Lower plate of a boom deck that rises out of a round case. Datum: axis, and the lower ends of four posts (z = 0); mm. Positions marked * repeat every 90 degrees.

- Posts: M3 threads at (18.5, 40.5)*.
- Roller pins, 3 mm, fixed in the plate above: (26, 23.9)* and (26, 32.7)*. They reach down to z -2, and the rollers run just above z = 0.
- Hub above: 48 across, lower face at z 0.5. A pin spanner must reach its face at radius 21.25 from below.
- Strips on the case wall stand at radius 50.5.
- Fixed parts below reach up to z -3.5. Only within radius 22.5 do some stand higher, up through this plate: the telescope on the axis, and a 2.5 mm pin at radius 21.25 that locks the hub.
- On the ground two M3 screws from below, at (0, ±40), hold the deck down against 26 N.
- A switch lever presses on the underside near (42, 12) with 1 N.
- Two a year, for vacuum.

This plate ties the free ends of posts and pins together and otherwise stays out of the way. I mill it from 7075 as a flat ring, 100 mm outside and 3 thick. That leaves 0.5 mm to the strips and 0.5 to the parts below.

The 48 mm bore matches the hub, so the whole lower face of the hub is open to the spanner. It also passes the hub's lock pin with 1.5 mm to spare.

The eight pin holes are 3.1 mm with a countersink on the upper side. The pins are already fixed above, so a tight fit here would fight any error in position. The lead-in lets all eight find their holes as the deck goes on.

The post screws are countersunk from below, which keeps the underside flat above the fixed parts and for the switch lever. The two ground screws thread straight into the deck. Three millimetres is six turns of M3, plenty for 13 N each.

The model, in CadQuery:

```python
"""Lower deck. A ring that leaves the hub's face free for winding. Here z = 0 is its underside, 3 below the posts' ends."""

import math
import cadquery as cq

CLEAR = {2: 2.4, 2.5: 2.9, 3: 3.4}
SUNK_HEAD = 2.24  # ISO 10642: head over thread
LEAD_IN = 0.3
PLAY = 0.1
QUARTERS = (0, 90, 180, 270)
DECK_D = 100
DECK_T = 3
TAPE_T = 0.1
TAPE_LAY = 0.125
HUB_R = 24
TAPE_TURNS = 7  # of each of the four tapes wound on the hub
COIL_R = HUB_R + 4 * TAPE_TURNS * TAPE_LAY
STOW_SCREWS = [(0, -40), (0, 40)]
ROLLER_D = 7
PIN_D = 3
EXIT_X = 26
EXIT_ROLLER_D = 10
GUIDE_ROLLER = (EXIT_X, COIL_R - PLAY - ROLLER_D / 2)
EXIT_ROLLER = (EXIT_X, COIL_R + TAPE_T + PLAY + EXIT_ROLLER_D / 2)
DECK_POST_AT = (16.5, 40.5)
DECK_SCREW_X = 2


def turned_by(point, angle):
    """The point turned about the z axis."""
    c, s = math.cos(math.radians(angle)), math.sin(math.radians(angle))
    return (point[0] * c - point[1] * s, point[0] * s + point[1] * c)


def sunk(d):
    """Hole and countersink diameter for an ISO 10642 screw."""
    return dict(diameter=CLEAR[d], cskDiameter=SUNK_HEAD * d, cskAngle=90)


DECK_SCREWS = [turned_by((DECK_POST_AT[0] + DECK_SCREW_X, DECK_POST_AT[1]), a) for a in QUARTERS]
GUIDE_ROLLERS = [turned_by(GUIDE_ROLLER, a) for a in QUARTERS]
EXIT_ROLLERS = [turned_by(EXIT_ROLLER, a) for a in QUARTERS]
ROLLER_PINS = GUIDE_ROLLERS + EXIT_ROLLERS

deck = (
    cq.Workplane("XY")
    .circle(DECK_D / 2)
    .circle(HUB_R)
    .extrude(DECK_T)
    .faces(">Z")
    .workplane(origin=(0, 0, DECK_T))
    .pushPoints(ROLLER_PINS)
    .cskHole(PIN_D + PLAY, PIN_D + 2 * LEAD_IN, 90)
    .faces(">Z")
    .workplane(origin=(0, 0, DECK_T))
    .pushPoints(STOW_SCREWS)
    .hole(3)
)

# The underside's workplane has its y axis along -y
underside = cq.Workplane(cq.Plane(origin=(0, 0, 0), xDir=(1, 0, 0), normal=(0, 0, -1)))
deck = (
    deck.copyWorkplane(underside)
    .pushPoints([(x, -y) for x, y in DECK_SCREWS])
    .cskHole(**sunk(3))
)

result = deck
```
